Each rotor blade of our unmanned helicopter is bonded from two halves. Between them goes one piece that ties the blade to its root bolt and also balances it chordwise.

Use the pitch line as datum, with radii from the rotor's axis. The root bush is 15.95 mm across, at 102 mm radius. The root is 44 mm wide, centred on the pitch line, out to 128 mm. From 230 to 1,310 mm the blade is a symmetric section of 85 mm chord, 11 mm thick at most, with its leading edge 24 mm ahead of the line. Four millimetres behind that edge it is still 6.4 mm thick.

At 1,050 rpm the whole blade pulls 10 kN. Without your part it weighs about 0.7 kg, centred some 12 mm behind the pitch line; the finished blade's centre must lie on the line or just ahead. We build 160 blades a year.

The rest of the blade is tail-heavy by 0.7 kg x 12 mm = 8.4 kg mm, so the tie should be dense and lie as far forward as the section allows. That points to steel.

I cut it flat from 5 mm 42CrMo4 plate by laser. A strip 15 mm wide starts 4 mm behind the leading edge, where 5 mm of steel leaves about 0.7 mm of blade skin on each side. Out to 1,300 mm radius it weighs 0.63 kg, 12.5 mm ahead of the line: 7.9 kg mm. The neck toward the root adds 0.7, which makes 8.6 against the 8.4 needed. The finished blade's centre then lies about 0.1 mm ahead of the line. A strip 12 mm wide would bring only 7.8 and leave the centre about 0.4 mm behind.

The extra 3 mm lie at the strip's back, so I ask the designer of the blade's halves for a pocket that reaches 3 mm further back. The halves are hollow from 20 mm behind the leading edge; that hollow must start at 23 mm instead, or only 1 mm is left of the 4 mm glued wall between it and the pocket. Both changes together take back less than 0.1 kg mm. The blade gains 0.14 kg and 1.3 kN of pull over one with a 12 mm strip, so root bolt and grip must carry 11.3 kN instead of 10. The model below lacks the blade's halves with their pocket and hollow. Each finished blade still has to be balanced.

At the root the strip widens into an eye of 20 mm radius, with a hole reamed to 16 mm for the bush. At 11.3 kN the eye's (40 - 16) x 5 = 120 mm² see 94 MPa. The strip would see 151 MPa if it took the whole pull alone. A large radius joins the two without a notch.

The part in CadQuery (millimetres):

```python
"""Blade spar."""

import math
import cadquery as cq

CHORD = 85
LEADING = 24
AEROFOIL_FROM = 230
BOLT_R = 102
BLADE_SPAR_NOSE, BLADE_SPAR_W, BLADE_SPAR_T, BLADE_SPAR_END = 4, 15, 5, 1300  # it brings the blade's centre of mass just ahead of the pitch axis
HOLLOW_R = 5.5
BUSH_D = 16

r = LEADING - BLADE_SPAR_NOSE
neck = (AEROFOIL_FROM, r - BLADE_SPAR_W)


def blade_spar_outline():
    """An eye round the bush, which runs out into a strip behind the leading edge."""
    x, y = neck[0] - BOLT_R, neck[1]
    leave = math.atan2(y, x) - math.acos(r / math.hypot(x, y))
    heel = (BOLT_R + r * math.cos(leave), r * math.sin(leave))
    return (
        cq.Workplane("XY", origin=(0, 0, -BLADE_SPAR_T / 2))
        .moveTo(BOLT_R, r)
        .threePointArc((BOLT_R - r, 0), heel)
        .lineTo(*neck)
        .lineTo(BLADE_SPAR_END, neck[1])
        .lineTo(BLADE_SPAR_END, r)
        .close()
    )


def make_blade_spar():
    """Balance weight and tension strap in one: the blade's pull of 11.3 kN is 94 MPa across its eye."""
    spar = blade_spar_outline().extrude(BLADE_SPAR_T)
    spar = spar.edges("|Z").edges(cq.selectors.NearestToPointSelector((*neck, 0))).fillet(2 * CHORD)
    spar = spar.edges("|Z").edges(">X").fillet(HOLLOW_R)
    return spar.faces(">Z").workplane(origin=(BOLT_R, 0, 0)).hole(BUSH_D)


result = make_blade_spar()
```
